- Joins the handwheel of a hand-fed tailstock to its feed screw, and pushes the quill's link plate forward through a thrust washer.
- Datum: the face on that washer (12.5 mm bore, 18 mm outside, 1 mm thick). Distances run rearward from it.
- Feed screw: a plain 11.94 mm end reaches in 10.9 mm. Its 4 mm cross hole, for a spring pin, is at 5 mm.
- Aluminium wheel, 81 mm across: bore 17 H7 and 7.5 mm long, front face at 14 mm.
- Crank: an M10 screw on the axis, its tip at 13.5 mm, clamps a 17 mm washer whose front face is at 25 mm.
- Worst load: 100 N at 61 mm radius, so 6.1 N m, with 3.1 kN of forward thrust.
- Coolant and chips. A fitter must get it off the screw with hand tools, wheel still attached.
- 300 a year.

Thrust, torque and a crank thread all meet here, so the hub is C45 steel. Every main face is round, so it is turned from bar, cross drilled and blackened.

The 20 mm body covers the whole thrust washer and leaves 4 mm of wall round the 12 mm bore. At the pin, 3,100 / (2 x 4 x 4) gives 97 N/mm² of bearing pressure. The pin hole lies 9 mm ahead of the wheel, which leaves room for a punch.

The bore is 13 mm deep, so the screw's end stops 2.1 mm short of the floor and cannot upset the end play.

The wheel presses onto a 17.05 mm seat, 0.05 mm tight. A 27 mm flange holds it square; the body alone would give a shoulder only 1.5 mm wide. The flange is 1.5 mm thick, so a 3 mm radius backs it.

The M10 thread fills the remaining 12 mm and holds 11.5 mm of the crank screw.

The part in build123d (millimetres):

```python
"""Hub."""

from build123d import *

FEED_D = 12
PIN_D = 4
HUB_D = 20
HUB_L = 14
HUB_FLARE, FLANGE_D, FLANGE_T, HUB_BORE_L, HUB_PIN_Z = 3, 27, 1.5, 13, 5
WHEEL_BORE = 17
WHEEL_TIGHT = 0.05  # the hub's seat is also knurled, but drawn plain
WHEEL_T = 12.5
CRANK_SCREW = 10
WASHER_T = 1.5
EDGE = 0.5
HUB_END = HUB_L + WHEEL_T - WASHER_T
UP = (Align.CENTER, Align.CENTER, Align.MIN)
DOWN = (Align.CENTER, Align.CENTER, Align.MAX)


def end_edges(part):
    """The edges of both end faces."""
    faces = part.faces().filter_by(Plane.XY).sort_by(Axis.Z)
    return faces[0].outer_wire().edges() + faces[-1].outer_wire().edges()


with BuildPart() as part:
    Cylinder(HUB_D / 2, HUB_L, align=UP)
    with Locations((0, 0, HUB_L)):
        Cylinder(FLANGE_D / 2, FLANGE_T, align=DOWN)
        Cylinder((WHEEL_BORE + WHEEL_TIGHT) / 2, HUB_END - HUB_L, align=UP)
    fillet(part.edges().filter_by(GeomType.CIRCLE).group_by(Axis.Z)[1].sort_by(SortBy.RADIUS)[0], HUB_FLARE)
    chamfer(end_edges(part), EDGE)
    Cylinder(FEED_D / 2, HUB_BORE_L, align=UP, mode=Mode.SUBTRACT)
    Hole(CRANK_SCREW / 2)
    with Locations(Plane.YZ * Pos(0, HUB_PIN_Z)):
        Hole(PIN_D / 2)

result = part.part
```
